- Stops a 5.6 kg battery pack from sliding forward in a mobile robot. The pack is pushed in from behind and lies on a steel base plate.
- Datum: the pack's front face and the top of the plate.
- A foam pad, 70 × 12 mm and 4 thick when free, sits between stop and pack, centred 19 mm up. It should be squeezed to 2.8 mm.
- The plate has two M4 threads, 25 mm to each side of the middle and 22.8 mm ahead of the pack.
- Worst case: the robot hits a wall at 1.5 m/s and stops within 6 mm.
- Room: 130 mm between two posts, 64 mm high.
- 3,000 a year.

Stopping from 1.5 m/s in 6 mm is 1.5² / 0.012 = 188 m/s², so the pack pushes with 5.6 × 188 = 1,050 N.

A plain angle does the job: mild steel sheet, laser cut and bent once. It is 80 mm wide, with both legs 28 mm long, so the upright backs the whole pad. The foot points away from the pack, where a key reaches its screws.

The push acts 17 mm above the middle of the foot. Through the two screw holes 71 mm of width is left, and in 4 mm sheet the stress is 1,050 × 17 / (71 × 4² / 6) = 94 MPa. In 2 mm it would be about 400 MPa, and S235 would bend.

The inside radius equals the sheet's thickness. Tumbling takes off the burrs, and zinc keeps off rust.

The model, in CadQuery:

```python
"""Battery stop. An angle ahead of the battery. The stop's own face is y = 0, 2.8 mm ahead of the pack's front face; the top of the plate is z = 0."""

import cadquery as cq

BOTH = (-1, 1)
CLEAR = {3: 3.4, 4: 4.5, 5: 5.5, 6: 6.6, 8: 9}  # ISO 273 clearance holes
PLATE_T = 4
PAD = (70, 12)
BATTERY_STOP_SCREWS = [(s * 25, -20) for s in BOTH]

t, toe = PLATE_T, BATTERY_STOP_SCREWS[0][1] - 8
stop = (
    cq.Workplane("YZ")
    .moveTo(toe, 0)
    .lineTo(-2 * t, 0)
    .tangentArcPoint((0, 2 * t), relative=False)
    .lineTo(0, -toe)
    .lineTo(-t, -toe)
    .lineTo(-t, 2 * t)
    .tangentArcPoint((-2 * t, t), relative=False)
    .lineTo(toe, t)
    .close()
    .extrude(PAD[0] / 2 + 5, both=True)
)
holes = cq.Workplane("XY").pushPoints(BATTERY_STOP_SCREWS).circle(CLEAR[4] / 2).extrude(t)

result = stop.cut(holes)
```
